In a robot's neck, a bent bracket sits on a flat bearing and turns with its inner ring. Both rings end at the same height, and the bracket's floor, 50 × 24 mm, reaches out over the outer ring, which stands still. We need something between bracket and bearing that keeps them from rubbing.

The inner ring's face runs from 10 to 28 mm diameter, the outer one's from there to 52 mm. Four M3 screws on a 16 mm circle come down through the bracket, pass through your part and the inner ring, and clamp all of it to a servo. The head above weighs about 1 kg and turns 50° each way. Every millimetre here makes the neck taller. One a robot, 40 a year.

A plain disc is enough, cut by laser from 1.5 mm 5052-H32 sheet. Sheet is flat and even in thickness, so the bracket stays square to the bearing without any machining.

The thickness is the running gap: it lifts the bracket 1.5 mm clear of the fixed ring and adds no more than that to the neck's height.

The diameter is 24 mm. That stays 2 mm inside the inner ring's edge all round, so the disc can't touch the fixed ring even if it sits a little off centre in its screw holes. It also supports the bracket's floor over its full width.

Four 3.4 mm holes on the 16 mm circle let the screws through, with 2.3 mm of metal outside them. The disc has no hole in the middle, since nothing passes there.

CAD program (OpenSCAD, mm):

```openscad
// Neck spacer.

$fn = 96;

CLEAR_3 = 3.4;  // ISO 273, medium
HORN_PCD = 16;
YOKE_HALF = 12;
NECK_SPACER_T = 1.5;
HORN_ANGLES = [45, 135, 225, 315];
eps = 0.01;

// Clearance holes over a joint face.
module clear(pcd, angles, d, grip) {
    for (a = angles)
        rotate([0, 0, a])
            translate([pcd / 2, 0, -eps])
                cylinder(d = d, h = grip + 2 * eps);
}

difference() {
    cylinder(r = YOKE_HALF, h = NECK_SPACER_T);
    clear(HORN_PCD, HORN_ANGLES, CLEAR_3, NECK_SPACER_T);
}
```
